A lead screw bends a robot's elbow by pulling on a lever. This piece links the screw's nut to the lever's pin. Datum: the pin, along x; the screw comes up from −z.

- Lever: a fork with an 8.8 mm gap and a 5 mm pin. Toward the screw its cheeks reach up to 18 mm from the pin, and it turns 90° about it.
- Nut: a flange 20 × 20 × 6 with its upper face at z −73, and a round body 15.5 across that goes on below it to z −102. It must neither turn nor come out.
- Screw: 12 mm across. With the elbow fully bent its end stands 29 mm from the pin.
- Push and pull: up to 480 N.
- The nut wears, so it must be replaceable.
- 10 a year, in room air.

The force changes direction, so screws alone shouldn't hold the nut. Its flange goes sideways into a T-slot with 6 mm of nylon under it, and pushes or pulls on solid walls. The slot is drawn 0.04 tight in width and height, so that the nut has no play, and is eased with a file until a hand's push brings the nut in. The square flange also keeps the nut from turning. Two screws across the slot's mouth shut it in, and come out when the nut is worn.

At the other end a tongue, 8 thick, enters the fork with 0.4 a side. On the pin it sees 480 / (5 × 8) = 12 MPa, fine for sintered PA12. The body widens only 22 mm from the pin, beyond the fork's cheeks.

The bore is 13, so the screw runs 0.5 clear, and it ends at z −25, 4 mm beyond the screw's nearest point. A 4 mm cross hole near this end lets out the loose powder after printing, and later the air as the screw runs in.

The part in build123d (millimetres):

```python
"""Elbow tube."""

import math
from functools import cache
from build123d import *

def polar(radius, angle):
    return radius * math.cos(math.radians(angle)), radius * math.sin(math.radians(angle))


PILOT = {2.2: 1.7, 2.9: 2.3, 3.5: 2.8, 4.2: 3.3}  # for thread-forming screws in nylon
RUNNING = {2: 2.03, 3: 3.03, 4: 4.03, 5: 5.1}  # reamed or drilled in nylon, for a pin to turn or slide in
FLANGE_NUT = (20, 6, 15.5, 29)  # the elbow's: its square flange across and thick, its body across, its whole length
NUT_STOP, TUBE_HALF = FLANGE_NUT[0] / 2 + 1.5, 14  # two screws shut the T-slot behind that flange
TONGUE, TONGUE_REACH = 8, 22
ELBOW_TUBE = 73
ELBOW_LIP = 6
ADD = Mode.ADD
CUT = Mode.SUBTRACT
SKETCH = {"x": Plane.YZ, "y": Plane.XZ, "z": Plane.XY}  # a sketch across x has (y, z), across y (x, z), across z (x, y)
AXES = {"x": Vector(1, 0, 0), "y": Vector(0, 1, 0), "z": Vector(0, 0, 1)}


def whole(half):
    """A symmetric outline from its +x half."""
    return [*half, *[(-p[0], *p[1:]) for p in reversed(half) if p[0]]]


def outline(corners):
    """A sketch through corners (a, b), or (a, b, radius) where they are rounded."""
    spots, edges, ends = [Vector(c[0], c[1]) for c in corners], [], []
    for k, corner in enumerate(corners):
        here = spots[k]
        if len(corner) < 3:
            ends.append((here, here))
            continue
        back, on = (spots[k - 1] - here).normalized(), (spots[(k + 1) % len(spots)] - here).normalized()
        half, radius = math.radians(back.get_angle(on)) / 2, corner[2]
        ends.append((here + back * (radius / math.tan(half)), here + on * (radius / math.tan(half))))
        edges.append(Edge.make_three_point_arc(ends[k][0], here + (back + on).normalized() * (radius / math.sin(half) - radius), ends[k][1]))
    edges += [Edge.make_line(ends[k - 1][1], ends[k][0]) for k in range(len(ends)) if (ends[k - 1][1] - ends[k][0]).length > 1e-5]
    return Face(Wire(edges))


def hull(*discs):
    """A sketch stretched round discs (a, b, radius) that are listed anticlockwise."""
    ways = [math.degrees(math.atan2(q[1] - p[1], q[0] - p[0]) - math.acos((p[2] - q[2]) / math.dist(p[:2], q[:2]))) for p, q in zip(discs, discs[1:] + discs[:1])]
    rim = lambda disc, way: Vector(disc[:2]) + Vector(polar(disc[2], way))
    edges = []
    for k, disc in enumerate(discs):
        edges.append(Edge.make_three_point_arc(rim(disc, ways[k - 1]), rim(disc, ways[k - 1] + (ways[k] - ways[k - 1]) % 360 / 2), rim(disc, ways[k])))
        edges.append(Edge.make_line(rim(disc, ways[k]), rim(discs[(k + 1) % len(discs)], ways[k])))
    return Face(Wire(edges))


def oblong(a, b, radius=0):
    return outline([(p, q, radius) if radius else (p, q) for p, q in ((a[0], b[0]), (a[1], b[0]), (a[1], b[1]), (a[0], b[1]))])


def disc(d, at=(0, 0)):
    return Face(Wire.make_circle(d / 2, Plane((*at, 0))))


def prism(axis, sketch, span):
    sketch = sketch if isinstance(sketch, Face) else outline(sketch)
    return Solid.extrude((SKETCH[axis] * sketch).translate(AXES[axis] * span[0]), AXES[axis] * (span[1] - span[0]))


def pad(axis, sketch, *spans, mode=ADD):
    """Extrudes a sketch along the axis over each span."""
    add([prism(axis, sketch, span) for span in spans], mode=mode)


def pocket(axis, sketch, *spans):
    pad(axis, sketch, *spans, mode=CUT)


def block(x, y, z, radius=0, mode=ADD):
    pad("z", oblong(x, y, radius), z, mode=mode)


def boss(axis, d, span, spots=((0, 0),), mode=ADD):
    add([prism(axis, disc(d, spot), span) for spot in spots], mode=mode)


def hole(axis, d, span, spots=((0, 0),)):
    boss(axis, d, span, spots, CUT)


def tube_end(length, bore):
    """A nut tube runs from its pin at z = 0 down to its nut at -length."""
    pad("x", outline([(-7, -TONGUE_REACH), (7, -TONGUE_REACH), (7, 7, 6.9), (-7, 7, 6.9)]), (-TONGUE / 2, TONGUE / 2))
    hole("x", RUNNING[5], (-9, 9))
    hole("z", bore, (-length, -TONGUE_REACH - 3))
    hole("y", 4, (0, 20), [(0, -TONGUE_REACH - 7)])  # lets the powder out, and the air as the screw runs in


@cache
def make_elbow_tube():
    across, thick, body_d, _ = FLANGE_NUT
    mouth = -ELBOW_TUBE - thick - ELBOW_LIP
    with BuildPart() as tube:
        pad("z", whole([(0, -13), (6, -13), (14, -7), (14, 7), (6, 13), (0, 13)]), (-ELBOW_TUBE, -TONGUE_REACH))
        block((-TUBE_HALF, TUBE_HALF), (-13, NUT_STOP + 5), (mouth, 4 - ELBOW_TUBE), 2)
        tube_end(ELBOW_TUBE + thick, 13)
        block((0.02 - across / 2, across / 2 - 0.02), (-across / 2, 20), (0.02 - ELBOW_TUBE - thick, -0.02 - ELBOW_TUBE), mode=CUT)  # T-slot: the nut pushes and pulls by its flange
        pocket("z", hull((0, 0, body_d / 2 + 0.2), (0, 20, body_d / 2 + 0.2)), (mouth, -ELBOW_TUBE - 1))
        hole("x", PILOT[2.9], (-TUBE_HALF, TUBE_HALF), [(NUT_STOP, -ELBOW_TUBE - thick / 2)])
    return tube.part


result = make_elbow_tube()
```
